The charging socket of an electric truck sits in an open bay between two upright steel walls and needs something to hold it.

- The walls' facing sides are 312 mm apart; the socket's axis lies midway, square to the line between them.
- Socket: 30 mm barrel reaching 50 mm back through its support; flange 72 × 40 mm, the long side toward the walls; two M5 screws 56 mm apart on that line. The screws reach 6 mm past the flange.
- Once the truck is built, a spanner gets in behind only from above, with the lid open.
- Plugging in and pulling out: up to 150 N along the axis, daily.
- A lid closes 53 mm above the axis. Its rim hangs down to 25 mm above the axis, 1.5 mm off one of the walls.
- Dry indoor use; 200 a year.

A flat bar from wall to wall is the shortest way to carry the plug's push. It is laser-cut from S235 and welded at both ends, so it is 312 mm long with no flanges or brackets. Its top edge lies 2 mm under the lid's rim, so the ends are welded along their upright edges only, with no bead on top.

The barrel passes a 31 mm hole in the middle. The bar is 46 mm high, which backs the whole 40 mm flange and leaves 7.5 mm of steel above and below the hole. That is the weakest section. Taken as simply supported, 150 N gives 150 × 312 / 4 = 11,700 N mm on a modulus of 15 × 6² / 6 = 90 mm³, or 130 MPa. The welded ends lower it further.

The 6 mm thickness also takes the M5 threads directly, about seven turns, so nobody has to hold a nut behind the bar.

The model, in CadQuery:

```python
"""Socket bar."""

import cadquery as cq

BOX_L = 312
SOCKET_D = 30
SOCKET_HOLES = [(-28, 0), (28, 0)]
SOCKET_BAR_H = 46
SOCKET_BAR_T = 6


result = (
    cq.Workplane("XY")
    .rect(BOX_L, SOCKET_BAR_H)
    .circle((SOCKET_D + 1) / 2)
    .pushPoints(SOCKET_HOLES)
    .circle(5 / 2)
    .extrude(SOCKET_BAR_T)
)
```
